The deck of a coil turnstile has three lock sockets, which a pin enters from below. They are open at the top, where scale, strapping offcuts and steel slivers would fall in. This part closes one of them.

- The deck is flat steel, and the opening in it is 100 across.
- The pin's tip stays 5 below the deck's upper face.
- Crew strapping coils may step on it: allow 1 kN on one foot.
- Straps and boots must not catch on it.
- It comes off, with hand tools, when the lock pin has to be lifted out through the opening.
- The hall is dirty and oily.
- Three per machine, 30 a year.

In work the pin stops 5 below the deck's face, so a flat plate is enough. It is laser cut from 6 mm S235, milled along its upper edge and painted.

For a foot in the middle, I take a 100 mm wide strip spanning the 100 mm hole. The moment is 1 kN × 100 / 4 = 25 N m and the stress about 42 N/mm², far below yield.

The plate measures 220 × 160, so it overlaps the hole by at least 30 all round. Four countersunk M6 screws at 180 × 120 hold it. Their heads need 3.4 of the 6 mm thickness and finish flush, so only the plate's own edge stands above the deck. The corners are rounded to 20 so that straps slide past them. A square upper edge would still be a step of 6 all round, on which a boot or a strap can catch. This edge therefore has a chamfer of 4 × 45° all round, which leaves 2 upright and stays 9 clear of the screw heads.

The model, in OpenSCAD:

```openscad
// Socket cover.

$fn = 96;

COVER = [220, 160, 6];
COVER_CORNER = 20;
COVER_CHAMFER = 4;  // upper edge, all round: boots and straps must not catch
COVER_SCREWS = [180, 120];
SCREW = 6;
CLEARANCE = 6.6;
SUNK_HEAD = 2.24;  // ISO 10642: head across, in diameters

eps = 0.01;

module rounded_rectangle(x, y, r) {
    offset(r = r)
        square([x - 2 * r, y - 2 * r], center = true);
}

module corners_of(x, y) {
    for (i = [-1, 1], j = [-1, 1])
        translate([i * x / 2, j * y / 2, 0])
            children();
}

// 90 degree countersunk hole, down from z = 0 through the given depth
module countersunk(d, depth) {
    r = CLEARANCE / 2;
    head = SUNK_HEAD * d / 2;
    rotate_extrude()
        polygon([
            [0, -depth - eps],
            [r, -depth - eps],
            [r, r - head],
            [head + eps, eps],
            [0, eps]
        ]);
}

difference() {
    hull() {
        linear_extrude(COVER[2] - COVER_CHAMFER)
            rounded_rectangle(COVER[0], COVER[1], COVER_CORNER);
        linear_extrude(COVER[2])
            rounded_rectangle(COVER[0] - 2 * COVER_CHAMFER, COVER[1] - 2 * COVER_CHAMFER, COVER_CORNER - COVER_CHAMFER);
    }
    translate([0, 0, COVER[2]])
        corners_of(COVER_SCREWS[0], COVER_SCREWS[1])
            countersunk(SCREW, COVER[2]);
}
```
